- Holds a 6 kg worm gearmotor above the hull's floor against the pull of its drive chain.
- Datum: floor's upper face below the output shaft; the gearbox's mounting face; x runs to the side wall, y forward.
- Gearbox: shaft 97.5 mm up; four M6 threads on a 75 mm circle, at 45 degrees.
- Motor: 80 mm diameter, from 62 mm ahead of the shaft forward; its axis lies 40 mm below the shaft, at x = -37, so it reaches 3 mm past the mounting face.
- Sprocket hub: 32 mm diameter, from x = 1.7 outward.
- Chain: runs backward from the sprocket; its nearest plates pass at x = 11.2, its middle at 18.
- Side wall at x = 66.5. An axle post stands against it; at floor level it ends 64 mm behind the shaft.
- Floor: 2.5 mm sheet, reachable from below; it may be slotted anywhere.
- The shaft must shift 4 mm each way along y to tension the chain.
- Peak chain pull: 2.1 kN backward. Going ahead it is in the upper run, which leaves the sprocket at a radius of 24.5 mm and rises backward at 19.6 degrees.
- 20 a year, inside a damp hull.

An angle of 8 mm mild steel, laser cut, bent once and zinc plated against the damp, joins the two faces. Its foot points to the side wall, because thin floor sheet is stiffest there; the three M8 threads lie 13.5 mm from the wall.

The chain's upper run pulls on a line that passes 136 mm from the foot's rear edge, so it tips the mount backward with 285 N m. I put two screws at the front, 60 and 84 mm ahead of the shaft, and one 46 mm behind. Turning about the rear edge, the front screw then takes about 1.2 kN. The foot ends 58 mm behind the shaft, which leaves 2 mm to the axle post with the motor slid fully back. Screws from below, in slots of the floor, allow that sliding.

The upright has a 40 mm bore, so the sprocket's hub sits inside the plate and the chain stays close to the gearbox. Its plates pass only 3.2 mm away, so the four gearbox screws are countersunk. Above the foot the plate narrows to 84 mm, which keeps it 2.4 mm clear of the motor.

CAD program (OpenSCAD, mm):

```openscad
// Right motor mount. Here x starts at the hull's middle, so the gearbox's mounting face lies at x = 106; y and z start at the brief's datum.

$fn = 96;
eps = 0.01;

CLEAR_6 = 6.6;
HULL_W = 350;
FLOOR_Z = 95;
WALL = 2.5;
SIDE_X = HULL_W / 2;
INNER_X = HULL_W / 2 - WALL;
SOLE_Z = FLOOR_Z + WALL;
AXLE_Z = 195;
GEARBOX_X = 69;
GEARBOX_W = 74;
GEARBOX_PCD = 75;
MOUNT_T = 8;
MOUNT_BEND = 10;
MOUNT_W = 84;
MOUNT_TOP = 42;
MOUNT_BORE = 40;
MOUNT_ENDS = [-58, 96];
MOUNT_X = GEARBOX_X + GEARBOX_W / 2;
MOUNT_TOE = INNER_X - 3;
MOUNT_HOLES = [for (y = [-46, 60, 84]) [MOUNT_TOE - 10.5, y]];  // close to the side wall, which takes the chain's tipping moment

sink_6 = 2.24 * 6;  // ISO 10642
shaft = AXLE_Z - SOLE_Z;
rear = MOUNT_ENDS[0];
front = MOUNT_ENDS[1];
half = MOUNT_W / 2;
top = shaft + MOUNT_TOP;
knee = MOUNT_T + MOUNT_BEND + 8;
corner = 12;

function arc(centre, r, from, to, steps = 24) =
    [for (k = [0:steps]) let (a = from + (to - from) * k / steps)
        centre + r * [cos(a), sin(a)]];

// The section of the bent sheet, with x across the hull and y up.
module bent() {
    r = MOUNT_BEND + MOUNT_T;
    centre = [MOUNT_X + r, r];
    polygon(concat(
        arc(centre, r, 180, 270),
        [[MOUNT_TOE, 0], [MOUNT_TOE, MOUNT_T]],
        arc(centre, MOUNT_BEND, 270, 180),
        [[MOUNT_X + MOUNT_T, top], [MOUNT_X, top]]
    ));
}

// The outline seen along x, with y along the hull.
module side_view() {
    polygon(concat(
        [[rear, 0], [front, 0], [front, knee], [half + 16, knee + 12], [half, shaft]],
        arc([half - corner, top - corner], corner, 0, 90),
        arc([-half + corner, top - corner], corner, 90, 180),
        [[-half, shaft], [rear, knee]]
    ));
}

// A countersunk hole down along -z from a face at z = 0.
module countersunk_hole(d, sink, depth) {
    translate([0, 0, -depth - eps])
        cylinder(d = d, h = depth + 2 * eps);
    translate([0, 0, -sink / 2])
        cylinder(r1 = 0, r2 = sink / 2 + eps, h = sink / 2 + eps);
}

difference() {
    intersection() {
        translate([0, front, 0])
            rotate([90, 0, 0])
                linear_extrude(front - rear)
                    bent();
        rotate([90, 0, 90])
            linear_extrude(SIDE_X)
                side_view();
    }

    translate([MOUNT_X - eps, 0, shaft])
        rotate([0, 90, 0])
            cylinder(d = MOUNT_BORE, h = MOUNT_T + 2 * eps);

    for (p = MOUNT_HOLES)
        translate([p[0], p[1], -eps])
            cylinder(d = 8, h = MOUNT_T + 2 * eps);

    for (a = [45:90:315])
        translate([MOUNT_X + MOUNT_T, GEARBOX_PCD / 2 * cos(a), shaft + GEARBOX_PCD / 2 * sin(a)])
            rotate([0, 90, 0])
                countersunk_hole(CLEAR_6, sink_6, MOUNT_T);
}
```
